Small open gears turn in the forked end of a robot's mast link, and a cover has to keep grit and fingers out. The link is 45 mm wide and 20 mm thick, with a round end about the elbow's axis; its fork is open between two 1.5 mm cheeks as far as 12 mm back from that axis. In the underside a notch for leads runs on from the fork to 52 mm back, from 10.9 to 21 mm off the middle; over it, 1.65 mm above the link's lower face, lies the underside of a frame, which is flat as far as 19 mm back and then open for the leads. A gear of 9.94 mm tip radius turns inside. Top and bottom faces each have two 3.2 mm holes, 17 mm back, at 19 mm to one side of the middle and 7 mm to the other, which is the notch's side. Another part starts 22 mm back. The cover bears no load beyond knocks, must come off for greasing, and is made twice a year.

For two covers a year no mould pays, and the shape is a thin curved shell with small hooks. It is sintered from PA12 powder, which bends enough to snap on.

The section is a U with 1.2 mm walls. Its round part has an inner radius of 10.6 mm and clears the gear by about 0.65 mm; the legs lie 0.1 mm off the link's faces. They end 21 mm back, 1 mm before the next part, and keep fingers out of the fork. A plain U does not keep grit out: a slit of 0.6 mm stays open round the end of each cheek, and the notch leaves a way 10.1 mm wide and 1.75 mm high between the lower leg and the frame. So the cap has a rim 1.5 mm wide inside each side edge, which brings the inner radius there down to 10.2 mm and runs out into the legs 12 mm back, and on the lower leg a rib 1.5 mm high, from 16 to 18 mm back and from 11.2 to 20.7 mm off the middle, which slides in along the notch. Gaps of 0.3 mm at most remain.

Four barbs drop into the link's holes. Each stands 0.7 mm proud, with a ramp 2.4 mm long on its leading side and a steep face behind. The cap is pushed straight on without tools, and comes off when its legs are lifted. No screws can fall into the gears.

The part in CadQuery (millimetres):

```python
"""Elbow cap."""

import cadquery as cq

UPPER_W = 45
UPPER_T = 20
FORK_X = 12
ELBOW_CAP_R, ELBOW_CAP_WALL, ELBOW_CAP_L, BARB_X, BARB_YS = 10.6, 1.2, 21, 17, (-19, 7)  # it closes the fork over the gears
BARB = (2.4, 1.8, 0.7)
RIM_W, RIM_R = 1.5, 10.2  # a rim over the end of each cheek keeps grit out
RIB_T, RIB_H, RIB_YS = 2, 1.5, (11.2, 20.7)  # a rib closes the notch for the leads


def make_elbow_cap():
    """It is pushed over the fork, until its barbs drop into the tube's holes."""
    lies, (length, wide, high) = UPPER_T / 2 + 0.1, BARB

    def hull(out):
        side = [(0, ELBOW_CAP_R + out), (FORK_X, lies + out), (ELBOW_CAP_L, lies + out)]
        return (
            cq.Workplane("XZ")
            .circle(ELBOW_CAP_R + out)
            .extrude(UPPER_W / 2, both=True)
            .polyline(side[::-1] + [(x, -z) for x, z in side])
            .close()
            .extrude(UPPER_W / 2, both=True)
        )

    def rim_disc(out):
        return (
            cq.Workplane("XZ")
            .circle(RIM_R + out)
            .extrude(RIM_W / 2, both=True)
            .union(cq.Workplane().box(FORK_X, RIM_W, 2 * (lies + out), centered=(False, True, True)))
        )

    cap = hull(ELBOW_CAP_WALL).cut(hull(0))

    x = BARB_X - length / 2
    barb = (
        cq.Workplane("XZ")
        .polyline([(x, lies), (x, lies - high), (x + length, lies)])
        .close()
        .extrude(wide / 2, both=True)
    )
    for y in BARB_YS:
        cap = cap.union(barb.translate((0, y, 0)))
        cap = cap.union(barb.mirror("XY").translate((0, y, 0)))

    rim = rim_disc(ELBOW_CAP_WALL / 2).cut(rim_disc(0))  # the rims reach into the wall
    for s in (-1, 1):
        cap = cap.union(rim.translate((0, s * (UPPER_W - RIM_W) / 2, 0)))

    rib = (
        cq.Workplane()
        .box(RIB_T, RIB_YS[1] - RIB_YS[0], RIB_H, centered=(True, True, False))
        .translate((BARB_X, sum(RIB_YS) / 2, -lies))
    )
    return cap.union(rib)


result = make_elbow_cap()
```
